Three small water cylinders lie side by side over the back of a toy hand. This part carries them across the frame and lets each swing a few degrees.

Datum: the plane of the two pedestal tops, midway between them, on the line through their screw holes.

- Pedestals: 23.5 × 13 mm tops, each with a pilot hole for a 2.3 mm screw (4.4 mm head), 41 mm to either side.
- Cylinders: 22 mm pitch. Their common trunnion axis is 12 mm up and 1 mm forward.
- Trunnions: 3 mm round with flats 2.4 mm apart, from 8.5 to 10.8 mm either side of each cylinder's middle. The flats stand upright only when the cylinder does; it works nearly level.
- Nozzles: one at the front end of each cylinder, 3.5 mm across, for a push-on tube. Its tip is 8 mm from the trunnion axis, and points down when the cylinder stands upright.
- Load: 42 N forward from each cylinder.
- An end cover presses on over each screw with two 2.4 mm pegs, 3.2 mm long, 5.1 mm before and behind the screw line and 39.6 mm out.
- Cylinders come out without tools.
- 100,000 a year.

Four posts at 22 mm spacing serve three cylinders, because each inner post takes a trunnion from both sides. At 4.2 mm wide they leave 17.8 mm between them for shoulders 17 mm across.

Each seat is 3.2 mm round with a 2.6 mm throat that opens upward. The 2.4 mm flats pass it when the cylinder stands upright. Swung level, the full 3 mm cannot get out, so nothing has to flex. With its tube pulled off, an upright nozzle ends 0.4 mm above the bar, and a 5.2 × 6 mm window under it gives it more room.

An inner post carries 42 N at 8.4 mm above the bar. Its root is 14.8 mm long in that direction: 42 × 8.4/153 mm³ = 2.3 MPa, which is little for ABS.

The bar is 3.6 mm thick and 16.4 mm wide, and broadens to 22 mm on the pedestals. Counterbores leave 1.6 mm under the screw heads, and four ribbed sockets grip the covers' pegs.

It is injection moulded in one piece. The seats run across the mould's opening direction, so two slides draw them.

The part in FreeCAD (millimetres):

```python
"""Cross-bar. x runs forward, y up and z across; the brief's datum lies at (127.5, 37.5, 0)."""

import FreeCAD as App
import Part
from FreeCAD import Vector
from math import copysign, cos, radians, sin, sqrt, tan

DRAFT, DEEP_DRAFT = 1, 0.6
WALL = 1.6
PLAY = 0.2
SNAP = 0.4  # a C clip's throat is this much narrower than its pin
CRUSH = 0.1
CRUSH_RIB = 0.6
RELIEF = 0.3
LEAD = 0.3  # lead-in chamfers
PEG = 2.4
SCREW_HOLE = 2.6
COUNTERBORE = 4.8
PEDESTAL_TOP = 37.5
PITCH = 22
BAR_X, BAR_THICK, BAR_SCREW_Z, BAR_PEGS = 127.5, 3.8, 41, [(122.4, 39.6), (132.6, 39.6)]
MASTER_AXIS, TRUNNION = (128.5, 49.5), 3


def rect(x0, x1, z0, z1, y, radius=0):
    """A level rectangle at height y, with rounded corners if there is a radius."""
    if not radius:
        corners = [Vector(x0, y, z0), Vector(x1, y, z0), Vector(x1, y, z1), Vector(x0, y, z1)]
        return Part.makePolygon(corners + corners[:1])
    runs = []
    for x, z, angle in (
        (x1 - radius, z1 - radius, 0),
        (x0 + radius, z1 - radius, 90),
        (x0 + radius, z0 + radius, 180),
        (x1 - radius, z0 + radius, 270),
    ):
        turns = [radians(angle + t) for t in (0, 45, 90)]
        runs.append([Vector(x + radius * cos(t), y, z + radius * sin(t)) for t in turns])
    edges = []
    for run, following in zip(runs, runs[1:] + runs[:1]):
        edges.append(Part.Arc(*run).toShape())
        edges.append(Part.LineSegment(run[-1], following[0]).toShape())
    return Part.Wire(edges)


def prism(x0, x1, z0, z1, start, end, radius=0, draft=DRAFT):
    """The rectangle extruded from start to end; it has its size at start and narrows by the draft."""
    inset = abs(end - start) * tan(radians(draft))
    near = rect(x0, x1, z0, z1, start, radius)
    far = rect(x0 + inset, x1 - inset, z0 + inset, z1 - inset, end, radius - inset if radius else 0)
    return Part.makeLoft([near, far], True, True)


def bore(diameter, at, mouth, floor, draft=DRAFT):
    """A cored hole, which narrows from mouth to floor by the draft."""
    depth = abs(floor - mouth)
    radius = diameter / 2
    way = Vector(0, copysign(1, floor - mouth), 0)
    return Part.makeCone(radius, radius - depth * tan(radians(draft)), depth, Vector(at[0], mouth, at[1]), way)


def jaw(at, pin, length, reach=7, play=PLAY):
    """The opening of a C clip: the pin's seat, a throat that is SNAP narrower than the pin, and a lead-in."""
    x, y = at
    seat, throat, neck = (pin + play) / 2, (pin - SNAP) / 2, pin / 2 + 0.3
    side = [(throat, sqrt(seat**2 - throat**2)), (throat, neck), (throat + 0.3 * (reach - neck), reach)]
    points = [Vector(x + a, y + b, -length / 2) for a, b in side + [(-a, b) for a, b in side[::-1]]]
    arc = Part.Arc(points[-1], Vector(x, y - seat, -length / 2), points[0])
    mouth = Part.Wire(Part.makePolygon(points).Edges + [arc.toShape()])
    return Part.Face(mouth).extrude(Vector(0, 0, length))


def socket(diameter, at, mouth, floor, draft=DEEP_DRAFT, rib=CRUSH_RIB):
    """A hole that grips a peg of that diameter, with a lead-in: the peg crushes four thin ribs, which takes up what the mouldings scatter and spares the boss."""
    x, z = at
    ribs = [
        prism(x - diameter, x + diameter, z - rib / 2, z + rib / 2, mouth, floor, draft=-draft),
        prism(x - rib / 2, x + rib / 2, z - diameter, z + diameter, mouth, floor, draft=-draft),
    ]
    relief = bore(diameter + RELIEF, at, mouth, floor, draft).cut(ribs)
    grip = bore(diameter - CRUSH, at, mouth, floor, draft)
    grip.rotate(Vector(x, mouth, z), Vector(0, 1, 0), 45)  # keeps the seam off the ribs
    cone = bore(diameter + 2 * LEAD, at, mouth, mouth + copysign(1.5 * LEAD, floor - mouth), 45)
    return relief.multiFuse([grip, cone])


low, top, end, post = PEDESTAL_TOP, PEDESTAL_TOP + BAR_THICK, 49, 2.1
x, y = MASTER_AXIS

pads = [
    prism(BAR_X - 11, BAR_X + 11, 35.6, end, low, top, 2.5),
    prism(BAR_X - 11, BAR_X + 11, -end, -35.6, low, top, 2.5),
    prism(BAR_X - 8.2, BAR_X + 8.2, -36.6, 36.6, low, top - 0.2),
]
windows = [
    prism(BAR_X - 2.6, BAR_X + 2.6, k * PITCH - 3, k * PITCH + 3, low, top, 1, -DRAFT)
    for k in (-1, 0, 1)
]

# the posts are cut to an outline seen from the side
corners = [
    Vector(a, b, -end)
    for a, b in (
        (x - 9, low),
        (x - 9, y - 3),
        (x - 4.4, y + 3.6),
        (x + 4.4, y + 3.6),
        (x + 7, y - 3),
        (x + 7, low),
    )
]
side = Part.Face(Part.makePolygon(corners + corners[:1])).extrude(Vector(0, 0, 2 * end))
shoulders = [
    e for e in side.Edges
    if abs(e.CenterOfMass.z) < 0.01 and abs(e.CenterOfMass.y - (y + 3.6)) < 0.01
]
side = side.makeFillet(1.5, shoulders)
posts = [
    prism(x - 8.4, x + 6.4, k * PITCH - post, k * PITCH + post, low, y + 4.6, draft=DEEP_DRAFT).common(side)
    for k in (-1.5, -0.5, 0.5, 1.5)
]

piece = pads[0].multiFuse(pads[1:]).removeSplitter()
piece = piece.cut(windows)
piece = piece.multiFuse(posts).removeSplitter()
piece = piece.cut(jaw(MASTER_AXIS, TRUNNION, 2 * end))

screws = [(BAR_X, way * BAR_SCREW_Z) for way in (1, -1)]
piece = piece.cut([bore(COUNTERBORE + 0.1, at, top, low + WALL) for at in screws])
piece = piece.cut([bore(SCREW_HOLE, at, low, top, -DRAFT) for at in screws])
piece = piece.cut([socket(PEG, (a, way * b), top, low) for a, b in BAR_PEGS for way in (1, -1)])

result = piece.removeSplitter()
Part.show(result)
```
